A floor-cleaning robot backs onto its charging dock. This part closes the opening in its rear, carries the charging contacts and lets the fan's air out. Heights are from the floor, x from the robot's middle, depth inward from the flat rear face.

- Opening: 148.6 mm wide, from height 27 to 76.3; 9.3 deep, but free to depth 24 around the fixing points.
- Fixing: two upright bosses for 2.9 mm screws, tops at height 36, x ±68, depth 16. The driver comes from above.
- Contacts: two nickelled brass clips, 18 x 10 x 0.5, centred at x ±14, height 60, each with a leg 7 long at both ends, glued in.
- Two infrared receivers look out at x ±11, height 47.5.
- The air duct ends at depth 10, x 27 to 63, height 29.5 to 47.5.
- Behind the opening's upper edge stand three ribs of the top shell, at x 0 and ±50, depth 9.2, from height 72 up.
- Docking pushes with up to 25 N.
- Visible, indoors; 50,000 a year.

The panel is a visible cover with many openings, so I mould it in ABS as a shallow tray: a 2.4 mm face and 2 mm sides, 9 deep, open toward the robot. The contacts sit in recesses 0.6 deep, which puts the brass 0.1 below the face and leaves 1.8 of plastic behind it against the dock's push. Slots at both ends of each recess let the legs through. The push comes some 23 above the lugs and would bend them, but the top shell's ribs stop the tray's upper edge after 0.2.

Twelve slots of 3 x 15 mm on each side form the grille. The duct faces only the lower row on its side; air reaches the upper row, and the same pattern on the other side, through the tray's hollow.

Two lugs reach inward at height 36 and lie on the bosses, so no screw shows from outside. Their holes run across the mould's pull, and one slide with two pins forms both. Each lug's root in the tray starts at the lug's full 9 x 2.5 at depth 9 and widens from there toward the face, for a root 0.1 smaller on every side would leave a step that catches on the core. The receivers look through 5.6 mm holes.

The model, in build123d:

```python
"""Rear panel. Its face is at z = 0, z runs into the robot, and y is the height above the floor. In PANEL_SCREWS and EYES, y counts back from the robot's front."""

import math
from build123d import *

WALL = 2.5
THIN = 2.0
DRAFT, RIB_DRAFT = 1.0, 0.6
CLEAR = 3.2
SIDES = (1, -1)  # left, right
SIZE = 350
SKIRT_Z = 27
PANEL_X, PANEL_Z, PANEL_DEPTH = 74, 76, 9  # rear panel
PANEL_SCREWS, PANEL_SEAT_Z = [(s * 68, 334) for s in SIDES], 36
GRILLE_X = range(31, 60, 5)
GRILLE_Z = (38.5, 56.5)
GRILLE = (3, 15)
CONTACT_X = 14
CONTACT_Z = 60
CONTACT_W = 18
CONTACT_H = 10
CONTACT_T = 0.5
EYES, EYE_Z, EYE_AXIS = [(88, 27, 0), (11, 334, 180), (-11, 334, 180)], 43, 4.5  # one finds the dock, and the rear pair steers the robot back onto it


def outline(points, r=0):
    """A polygon with rounded corners; a point may carry its own radius."""
    with BuildSketch() as sketch:
        flat = [p[:2] for p in points]
        turn = sum(a[0] * b[1] - a[1] * b[0] for a, b in zip(flat, flat[1:] + flat[:1]))
        Polygon(*flat[:: 1 if turn > 0 else -1], align=None)
        for p in points:
            if radius := p[2] if len(p) > 2 else r:
                fillet(sketch.vertices().sort_by_distance((*p[:2], 0))[0], radius)
    return sketch.face()


def rect(x0, x1, y0, y1, r=0):
    return outline([(x0, y0), (x1, y0), (x1, y1), (x0, y1)], r)


def centred(w, h, r=0):
    return rect(-w / 2, w / 2, -h / 2, h / 2, r)


def shrunk(face, by):
    return Face(face.outer_wire().offset_2d(-by, kind=Kind.INTERSECTION)) if by else face


def tiers(*rows):
    """A ruled loft through (sketch, z) rows."""
    return Solid.make_loft([Pos(0, 0, z) * face.outer_wire() for face, z in rows], ruled=True)


def pad(face, z0, z1, draft=0.0):
    if draft:
        return tiers((face, z0), (shrunk(face, abs(z1 - z0) * math.tan(math.radians(draft))), z1))
    return Solid.extrude(Pos(0, 0, z0) * face, (0, 0, z1 - z0))


def box(x0, x1, y0, y1, z0, z1, r=0, draft=0.0):
    (x0, x1), (y0, y1), lean = sorted((x0, x1)), sorted((y0, y1)), abs(z1 - z0) * math.tan(math.radians(draft))
    if not draft:
        return pad(rect(x0, x1, y0, y1, r), z0, z1)
    return tiers((rect(x0, x1, y0, y1, r), z0), (rect(x0 + lean, x1 - lean, y0 + lean, y1 - lean, r and r - lean), z1))


def post(x, y, d, z0, z1, draft=0.0):
    plane, h = Plane((x, y, z0), x_dir=(1, 0, 0), z_dir=(0, 0, z1 - z0)), abs(z1 - z0)
    return Solid.make_cone(d / 2, d / 2 - h * math.tan(math.radians(draft)), h, plane) if draft else Solid.make_cylinder(d / 2, h, plane)


def rod(a, b, d):
    return Solid.make_cylinder(d / 2, math.dist(a, b), Plane(a, z_dir=Vector(b) - Vector(a)))


def join(*features):
    add(list(features))


def cut(*features):
    add(list(features), mode=Mode.SUBTRACT)


with BuildPart() as part:
    add(box(-PANEL_X, PANEL_X, SKIRT_Z, PANEL_Z, PANEL_DEPTH, 0, 3, DRAFT))
    cut(box(-PANEL_X + THIN, PANEL_X - THIN, SKIRT_Z + THIN, PANEL_Z - THIN, PANEL_DEPTH, 2.4, 1, DRAFT))
    for x, y in PANEL_SCREWS:
        # a lug and its root, which widen without a step from the tip to the face, so that the core pulls free
        join(box(x - 4.5, x + 4.5, PANEL_SEAT_Z, PANEL_SEAT_Z + WALL, PANEL_DEPTH, SIZE - y + 4, draft=RIB_DRAFT),
             box(x - 4.5, x + 4.5, PANEL_SEAT_Z, PANEL_SEAT_Z + WALL, PANEL_DEPTH, 1, draft=-RIB_DRAFT))
        cut(rod((x, PANEL_SEAT_Z - 1, SIZE - y), (x, PANEL_SEAT_Z + 4, SIZE - y), CLEAR))
    for s in SIDES:
        cut(*[Pos(s * x, z) * pad(centred(*GRILLE, 1.4), -1, 3) for x in GRILLE_X for z in GRILLE_Z],
            Pos(s * CONTACT_X, CONTACT_Z) * pad(centred(CONTACT_W + 0.4, CONTACT_H + 0.4), -1, CONTACT_T + 0.1))
        cut(*[Pos(s * CONTACT_X + k * (CONTACT_W / 2 - 0.45), CONTACT_Z) * pad(centred(1.3, CONTACT_H + 0.4), -1, 3) for k in SIDES])
    cut(*[post(x, EYE_Z + EYE_AXIS, 5.6, -1, 3) for x, _, _ in EYES[1:]])

result = part.part
```
